- Side wall of a heavy-lift drone's body; keeps rain off the electronics (IP43). 60 a year.
- Datum: body centre on the floor plate's upper face; x right, y to the tail.
- Floor plate's outline: x ±126 to y ±92, corners (±94, ±124) and (±69, ±134), ends bowed to y ±144. Tail bulge x 16 to 60, to y 184, R5.
- Goes on from above, over four 28 mm square arm roots with R3 edges at 45°, axes at z 55, with 28 wide closing panels below them, and a deck 2.6 inside the outline.
- Battery plugs stick out of both sides at y 0: 28 wide, 14 high.
- Battery rails: M4 screws at x ±126, y ±22, z 22 and 58, into posts at x ±124.
- Cleats: flat faces at y ±141.5, 12 high; M3 at x 0, z 7.
- Rangefinder in the bulge: x 20 to 56, y 160 to 180, 14 high.
- Lid gasket, 10 wide, at z 154.

A mould's core could draw out through the open foot, past the inward rim, but a tool for a part of 252 × 328 × 154 mm, with slides for the pads and screw holes, is more than 60 a year can pay for. Sintered PA12 needs no tool, so rim, bulge and wall come out as one piece without seams.

The wall is 2 mm. It carries no thrust or payload. The rail screws go through it into the posts behind, so between rail and post it takes only their clamping and the batteries' push, in compression, and the batteries' weight, which passes through it by friction. At the top an 11 mm rim turns inward and gives the 10 mm gasket a flat seat.

The shell has to come down over fitted arms, so its four corner slots are open at the foot. They are 28.6 mm wide and 69.3 mm high, which leaves 0.3 mm beside and above each root; the panels fill the rest. The battery plugs get notches of 28.6 × 14.3 mm in the same way.

The roots' edges are rounded R3, so the slots' upper corners are rounded R3.3, which keeps the gap at 0.3 mm round the corners too. Square corners would let in a 1.4 mm wire, and IP43 has to stop one of 1 mm. The panels leave gaps of that 1.4 mm under each root's lower edges, and the shell can't reach under there, as it comes down from above. A bead of silicone sealant fills them from outside once the shell is on; it has to be cut before the shell comes off, and renewed afterwards.

The bulge is 20 mm high with its own 2 mm roof, and opens into the body for the rangefinder's lead. The ends are bowed but the cleats are flat, so a 12 mm square pad inside each end gives them a flat face to pull against.

The part in build123d (millimetres):

```python
"""Shell."""

from math import sqrt
from build123d import *

ARM_Z = 427
CLEAR = {3: 3.4, 4: 4.5, 5: 5.5}
PLATE_T = 4
BELLY_Z = 368
FLOOR_Z = BELLY_Z + PLATE_T
BLISTER, BLISTER_END, BLISTER_R = (44, 60, 20), 184, 5  # covers the rangefinder
WALL = 2
BODY_SIDE, BODY_CORNER, BODY_CREASE, BODY_NOSE = (126, 92), (94, 124), (69, 134), 144
SIDE_X = BODY_SIDE[0]
FACET_R = sum(BODY_SIDE) / sqrt(2)
SHELL_TOP = 526
RIM_W = 11
SHELL_PLAY = 0.3
CLEAT = (30, 8, 12)
CLEAT_SCREW_Z = 379
CLEAT_Y = BODY_NOSE - WALL - 0.5 - CLEAT[1] / 2
POST_Y = 22
BEAM, BEAM_R = 28, 3
RAIL_SCREW_ZS = (394, 430)
DOCK = (40, 28, 14)
RANGER_AT = (38, 170)
UP = (Align.CENTER, Align.CENTER, Align.MIN)
DOWN = (Align.CENTER, Align.CENTER, Align.MAX)
CUT = Mode.SUBTRACT
SIDES = (1, -1)


def facing(point, normal):
    """The place of a hole's mouth; the normal points out of the metal."""
    return Plane(origin=point, z_dir=normal).location


def drill(places, d, depth, lead_in=0):
    with Locations(*places):
        Cylinder(d / 2, depth, align=DOWN, mode=CUT)
        if lead_in:
            Cone(d / 2, d / 2 + lead_in, lead_in, align=DOWN, mode=CUT)


def body_outline(z, grow=0, size=1):
    """The body's plan: flat sides, bevelled corners, a bowed nose and tail."""
    with BuildSketch(Plane.XY.offset(z)) as sketch:
        with BuildLine():
            half = [(x * size, y * size) for x, y in (BODY_CREASE, BODY_CORNER, BODY_SIDE)]
            half += [(x, -y) for x, y in reversed(half)]
            for s in SIDES:
                Polyline(*[(s * x, y) for x, y in half])
                ThreePointArc((half[0][0], s * half[0][1]), (0, s * BODY_NOSE * size), (-half[0][0], s * half[0][1]))
        make_face()
        if grow:
            offset(amount=grow, kind=Kind.INTERSECTION)
    return sketch.sketch


def blister_outline(inset=0):
    with BuildSketch() as sketch, Locations((RANGER_AT[0], BLISTER_END - BLISTER[1] / 2)):
        RectangleRounded(BLISTER[0] - 2 * inset, BLISTER[1] - 2 * inset, BLISTER_R - inset)
    return sketch.sketch


height, slot = SHELL_TOP - FLOOR_Z, BEAM + 2 * SHELL_PLAY
slot_top = ARM_Z - FLOOR_Z + slot / 2
with BuildPart() as shell:
    extrude(body_outline(0), height)
    extrude(blister_outline(), BLISTER[2])
    extrude(blister_outline(WALL), BLISTER[2] - WALL, mode=CUT)
    extrude(body_outline(0, -WALL), height - WALL, mode=CUT)
    extrude(body_outline(0, -RIM_W), height, mode=CUT)
    with PolarLocations(FACET_R, 4, 45):  # the shell drops over the arm roots
        Box(4 * WALL, slot, slot_top, align=UP, mode=CUT)
    corners = shell.edges().filter_by_position(Axis.Z, slot_top - 0.1, slot_top + 0.1).sort_by(SortBy.LENGTH)[:8]  # two short edges in each slot
    fillet(corners, BEAM_R + SHELL_PLAY)  # they follow the roots' round edges, to keep out a 1 mm wire
    with PolarLocations(SIDE_X, 2):
        Box(4 * WALL, DOCK[1] + 2 * SHELL_PLAY, DOCK[2] + SHELL_PLAY, align=UP, mode=CUT)
    with PolarLocations(CLEAT_Y + CLEAT[1] / 2, 2, 90):  # pads for the cleats
        Box(WALL, CLEAT[2], CLEAT[2], align=(Align.MIN, Align.CENTER, Align.MIN))
    drill([facing((0, s * BODY_NOSE, CLEAT_SCREW_Z - FLOOR_Z), (0, s, 0)) for s in SIDES], CLEAR[3], 2 * WALL)
    drill([facing((s * SIDE_X, t * POST_Y, z - FLOOR_Z), (s, 0, 0)) for s in SIDES for t in SIDES for z in RAIL_SCREW_ZS], CLEAR[4], WALL)

result = shell.part
```
